Electronics boxes hang outside a helicopter's flat side plates, on racks of two upright plates 92 mm apart. Design one such plate to fit all four places: left and right, front and rear.

From the side plate, and from the rack's mid-height:
- M5 screws through the side plate, the lower two into the gearbox behind it and the top one into a nut, 16 mm from this part's plane on the side away from the other plate, at heights −125, −36 and +125 mm.
- Spacers to the other plate: M5, 204 mm out, at heights −88, 0 and +88 mm.
- On the side away from the other plate, two boxes of 170 × 135 mm, the long side pointing outward, centred 113 mm out at heights ±92 mm; a rear plate carries only the upper one. Each has four M4 screws on 156 × 121 mm and weighs up to 0.8 kg.
- The boxes give off up to 25 W each and need air.
- Each has a cable with a 40 × 18 mm grommet.
- The rotors shake the frame at 15.8 and 31.7 Hz.

Twenty a year.

To fit all four places, the plate is symmetrical about its mid-height. Its flange has holes at ±125 and ±36 mm, and one of them stays empty.

It is laser-cut from 2 mm 5052-H32, which takes a bend of 2 mm radius, and has one 24 mm flange for the side plate. The thickness sets how the loaded rack sways. It should lie between the two shaking frequencies, and at 2 mm I estimate 20 to 26 Hz, to be tested.

Behind each box a 72 × 116 mm window saves weight. It begins 75 mm out, so the root of the plate, which bends most, loses only screw holes and, from 42 mm out, the two cable slots. Slots of 15 × 90 mm above and below the window let air through the box. Cable slots lie 62 mm out at heights of ±38 mm. The box screws get 5.4 mm holes for clinch nuts, since 2 mm is too thin for a good M4 thread.

The model, in FreeCAD:

```python
"""Rack plate."""

import math
import FreeCAD as App
import Part
from FreeCAD import Vector

CLEAR = {2: 2.4, 3: 3.4, 4: 4.5, 5: 5.5, 6: 6.6, 8: 8.4, 10: 10.2}
RACK_WIDTH = 212
RACK_Z = (630, 962)
RACK_FLANGE = 24
RACK_THICK = 2  # tunes the loaded racks to sway between once and twice a rotor turn
RACK_SPACER_Y = 204
RACK_SPACER_Z = (-88, 0, 88)
RACK_BOLTS = (-125, -36, 125)  # the lower two go into the gearbox
RACK_WINDOW, RACK_WINDOW_Y = (72, 116), 133  # behind each box; clear of the plate's root
RACK_VENT, RACK_VENT_Z = (15, 90), 57.5  # air passes into and out of each box above and below its unit
BOX_Y, BOX_Z = 113, 92
BOX_BOSSES = [(x, y) for x in (-78, 78) for y in (-60.5, 60.5)]
CLINCH = {"hole": 5.4, "body": 7.9, "height": 2, "shank": 0.9}  # self-clinching nut M4
RACK_SLOT = (22, 18)
RACK_CABLE = (62, 38)
X, Y, Z = Vector(1, 0, 0), Vector(0, 1, 0), Vector(0, 0, 1)


def folded(length, width, height, thick, radius):
    """A sheet along x, centred on it, with a flange folded up at y = 0."""
    start = thick + radius
    point = lambda y, z: Vector(-length / 2, y, z)
    line = lambda a, b: Part.LineSegment(point(*a), point(*b)).toShape()

    def bend(r, a, b):
        middle = start - r * math.sqrt(0.5)
        return Part.Arc(point(*a), point(middle, middle), point(*b)).toShape()

    profile = Part.Wire([
        line((start, 0), (width, 0)),
        line((width, 0), (width, thick)),
        line((width, thick), (start, thick)),
        bend(radius, (start, thick), (thick, start)),
        line((thick, start), (thick, height)),
        line((thick, height), (0, height)),
        line((0, height), (0, start)),
        bend(start, (0, start), (start, 0)),
    ])
    return Part.Face(profile).extrude(X * length)


def window(x, y, size, radius):
    """A cutter through the plate with rounded corners, centred on x, y."""
    box = Part.makeBox(size[0], size[1], 3 * RACK_THICK, Vector(x - size[0] / 2, y - size[1] / 2, -RACK_THICK))
    upright = [e for e in box.Edges if abs(e.CenterOfMass.z - RACK_THICK / 2) < 1e-6]
    return box.makeFillet(radius, upright)


def slot(x, y, spacing, width):
    """A cutter through the plate for a slot along y, centred on x, y."""
    r, h = width / 2, spacing / 2
    point = lambda u, v: Vector(x + u, y + v, -RACK_THICK)
    wire = Part.Wire([
        Part.LineSegment(point(r, -h), point(r, h)).toShape(),
        Part.Arc(point(r, h), point(0, h + r), point(-r, h)).toShape(),
        Part.LineSegment(point(-r, h), point(-r, -h)).toShape(),
        Part.Arc(point(-r, -h), point(0, -h - r), point(r, -h)).toShape(),
    ])
    return Part.Face(wire).extrude(Z * (3 * RACK_THICK))


def hole(x, y, diameter):
    return Part.makeCylinder(diameter / 2, 3 * RACK_THICK, Vector(x, y, -RACK_THICK), Z)


def rack_plate():
    """x runs along the plate's height from its middle, up in two of the places and down in the other two; y is out from the side plate; the boxes stand on +z."""
    bays = [(s * BOX_Z, BOX_Y) for s in (-1, 1)]
    sheet = folded(RACK_Z[1] - RACK_Z[0], RACK_WIDTH, RACK_FLANGE, RACK_THICK, RACK_THICK)
    # the sheet's free corners are the only edges as long as it is thick
    sheet = sheet.makeFillet(4, [e for e in sheet.Edges if abs(e.Length - RACK_THICK) < 1e-6])

    cutters = [
        Part.makeCylinder(CLEAR[5] / 2, 3 * RACK_THICK, Vector(s * z, -RACK_THICK, RACK_FLANGE - 8), Y)
        for z in RACK_BOLTS[:2] for s in (-1, 1)
    ]
    cutters += [hole(z, RACK_SPACER_Y, CLEAR[5]) for z in RACK_SPACER_Z]
    cutters += [hole(x + v, y + u, CLINCH["hole"]) for x, y in bays for u, v in BOX_BOSSES]
    cutters += [slot(s * RACK_CABLE[1], RACK_CABLE[0], *RACK_SLOT) for s in (-1, 1)]
    cutters += [window(x, RACK_WINDOW_Y, RACK_WINDOW, 10) for x, _ in bays]
    cutters += [window(x + s * RACK_VENT_Z, RACK_WINDOW_Y, RACK_VENT, 5) for x, _ in bays for s in (-1, 1)]
    return sheet.cut(cutters)


result = rack_plate()
Part.show(result)
```
